- Shields the left side of a quadcopter's circuit boards from knocks and grass.
- Origin: frame centre on the main deck's upper face; x forward, y left, z up, in mm.
- Two 5 mm posts can hold it. One at (−31, 12) stands on the deck. One at (31, 12) stands ahead of the deck, on a lower plate at z = −8.5.
- Lower board: edge at y = 21.5, z 4.4 to 6. Upper board: edge at y = 19.5, z 12 to 13.6.
- A USB-C plug and a memory card go into the upper board's left edge near x = 0.
- Three 2.2 mm motor wires leave near the deck at the front end, and three at the rear.
- Battery straps, 2 thick, pass over the top, under a plate at z = 20.
- Must come off without tools once that plate is removed. 1,500 a year.

Knocks and tool-free removal both favour a soft part that grips the posts by itself. TPU does this, and 1,500 a year justify an injection mould.

Rings with 4.75 mm bores stretch over the 5 mm posts. The front post stands ahead of the deck, so its ring continues down as a 25.5 mm sleeve and rests on the lower plate.

Between the rings, a wall bows out to y = 23 and clears the lower board by about 0.8 mm. It is 17 mm high, which leaves 3 mm for the 2 mm straps. Its thickness falls from 1.8 mm at the top to 1.2 mm at the foot: 1° of draft on each face.

Only the middle of the wall reaches the deck. Both ends stop 4.85 mm above it, so the motor wires pass beneath. A notch 8 mm deep and 13 to 15 mm wide opens the top edge for the USB plug and the card.

The model, in CadQuery:

```python
"""Left guard."""

import math
import cadquery as cq

LOWER_T = 2.5
ARM_T = 6
HEAD_H = 1.65  # ISO 7380 M3
BAY_H = 20
FRONT_Z = HEAD_H
ARM_Z = FRONT_Z + LOWER_T
MAIN_Z = ARM_Z + ARM_T
DECK_Z = MAIN_Z + LOWER_T
FRONT_POSTS = [(72, 12), (31, 12)]
POST_D = 5
DRAFT = 1
BOARD_T = 1.6
STACK_NUT_H = 2.4
GROMMET_LIP = 2
LONG_LIP = 3
GROMMET_Z = DECK_Z + STACK_NUT_H
ESC_Z = GROMMET_Z + GROMMET_LIP
FC_Z = ESC_Z + BOARD_T + 2 * LONG_LIP
GUARD_T, RING_OD, RING_GRIP = 1.8, 8, 0.25
STRAP_WAY = 3  # over the guards and the stack, for two straps of 20 x 2 between the middle standoffs
GUARD_H = BAY_H - STRAP_WAY
COVER_SLOPE = math.tan(math.radians(DRAFT))
GUARD_Y, GUARD_KNEE, GUARD_SKIRT, GUARD_ARCH_Z, USB_NOTCH = 23, 20, 15, 17.5, 14
KNEE_R = 12


def wall_side(offset):
    """Knee arc (start, middle, end) and end point of the right half of the wall's centre line, offset outwards."""
    x, y = FRONT_POSTS[1]
    end_x, end_y = x - 0.5, y + 3
    turn = math.atan2(GUARD_Y - end_y, end_x - GUARD_KNEE)
    cx, cy = GUARD_KNEE - KNEE_R * math.tan(turn / 2), GUARD_Y - KNEE_R
    r = KNEE_R + offset
    arc = [(cx + r * math.sin(a), cy + r * math.cos(a)) for a in (0, turn / 2, turn)]
    return arc + [(end_x + offset * math.sin(turn), end_y + offset * math.cos(turn))]


def guard():
    """Shields the left side of the stack; the motor wires pass under its ends, and its front ring runs down the standoff to the front plate."""
    x, y = FRONT_POSTS[1]
    sleeve = GUARD_H + DECK_Z - ARM_Z

    wall = cq.Workplane("XY")
    for z, slim in ((0, 2 * GUARD_H * COVER_SLOPE), (GUARD_H, 0)):
        half = (GUARD_T - slim) / 2
        outer, inner = wall_side(half), wall_side(-half)
        wall = (
            wall.copyWorkplane(cq.Workplane("XY", origin=(0, 0, z)))
            .moveTo(0, GUARD_Y + half)
            .lineTo(*outer[0])
            .threePointArc(outer[1], outer[2])
            .lineTo(*outer[3])
            .lineTo(*inner[3])
            .lineTo(*inner[2])
            .threePointArc(inner[1], inner[0])
            .lineTo(0, GUARD_Y - half)
            .close()
        )
    wall = wall.loft(ruled=True).mirror("YZ", union=True)

    rear_ring = cq.Solid.makeCone(
        RING_OD / 2 - GUARD_H * COVER_SLOPE, RING_OD / 2, GUARD_H, cq.Vector(-x, y, 0)
    )
    front_ring = cq.Solid.makeCone(
        RING_OD / 2 - sleeve * COVER_SLOPE, RING_OD / 2, sleeve, cq.Vector(x, y, GUARD_H - sleeve)
    )

    arch = GUARD_ARCH_Z - DECK_Z
    wire_way = (
        cq.Workplane("XZ")
        .polyline([(GUARD_SKIRT - 1, 0), (x + RING_OD, 0), (x + RING_OD, arch), (GUARD_SKIRT + 1, arch)])
        .close()
        .extrude(2 * GUARD_Y, both=True)
        .edges("|Y and >Z")
        .edges("<X")
        .fillet(2)
    )

    return (
        wall.union(cq.Workplane(obj=rear_ring))
        .cut(wire_way)
        .cut(wire_way.mirror("YZ"))
        .union(cq.Workplane(obj=front_ring))
        .copyWorkplane(cq.Workplane("XY", origin=(0, 0, GUARD_H)))
        .pushPoints([(x, y), (-x, y)])
        .hole(POST_D - RING_GRIP)
    )


def usb_notch():
    w, z = USB_NOTCH / 2, FC_Z - DECK_Z - 3
    return (
        cq.Workplane("XZ", origin=(0, GUARD_Y, 0))
        .polyline([(-w - 0.5, GUARD_H), (0.5 - w, z), (w - 0.5, z), (w + 0.5, GUARD_H)])
        .close()
        .extrude(2, both=True)
        .edges("|Y and <Z")
        .fillet(2)
    )


result = guard().cut(usb_notch())  # for the flight controller's USB-C plug and log card
```
